The front of our metered tap-off box is one opening, 656 mm wide and 350 mm high, closed by a door of 1.5 mm sheet. We need the seal between them, for IP54.

A flat rim 24 mm wide surrounds the opening. When the door is latched, its inner face stands 5.4 mm in front of the rim. Rim and door are folded and welded sheet, so expect that gap to vary. The hinge arms swing close past the left edge of the opening, and nothing may overhang there.

Two hinges at the left and a single latch at the right hold the door, so the seal must be soft. The latch draws the door in by 3 mm at most. The door is opened for fuse changes and switching. Air inside reaches 65 °C. One per box, 500 boxes a year.

With only one latch and thin sheet, the seal has to be thick and soft. I use an 8 mm foam that presses back with about 10 kPa when squeezed.

Latched at 5.4 mm, it gives way by 2.6 mm, or 33%, which is within the latch's 3 mm. Where the door stands 1 mm too far out, 1.6 mm of squeeze is left. A 6 mm foam would not touch there at all.

The frame is 10 mm wide. Its area is 676 x 370 - 656 x 350 = 20,500 mm², so at 10 kPa it pushes the door with 205 N, shared by the hinges and the latch. Covering the whole 24 mm rim would more than double that force.

Its inner edge follows the edge of the opening and does not overhang it where the hinge arms pass. The frame is die-cut in one piece with 4 mm corner radii, which leaves no joints to leak.

CAD program (OpenSCAD, mm):

```openscad
// Door gasket.

$fn = 96;

DOOR_L = 712;
DOOR_H = 406;
BOX_L = DOOR_L - 8;
BOX_H = DOOR_H - 8;
RIM = 24;
SEAL_W = 10;
DOOR_FOAM = 8;

eps = 0.01;

opening = [BOX_L - 2 * RIM, BOX_H - 2 * RIM];
t = DOOR_FOAM;
width = SEAL_W;

// A rectangle extruded to height h; r rounds its corners.
module pad(size, h, r) {
    linear_extrude(h)
        offset(r = r)
            square([size[0] - 2 * r, size[1] - 2 * r], center = true);
}

// A flat plate or gasket with an opening.
module panel(size, t, opening, r = 4) {
    difference() {
        pad(size, t, r);
        translate([0, 0, -eps])
            pad(opening, t + 2 * eps, r);
    }
}

panel([for (side = opening) side + 2 * width], t, opening);
```
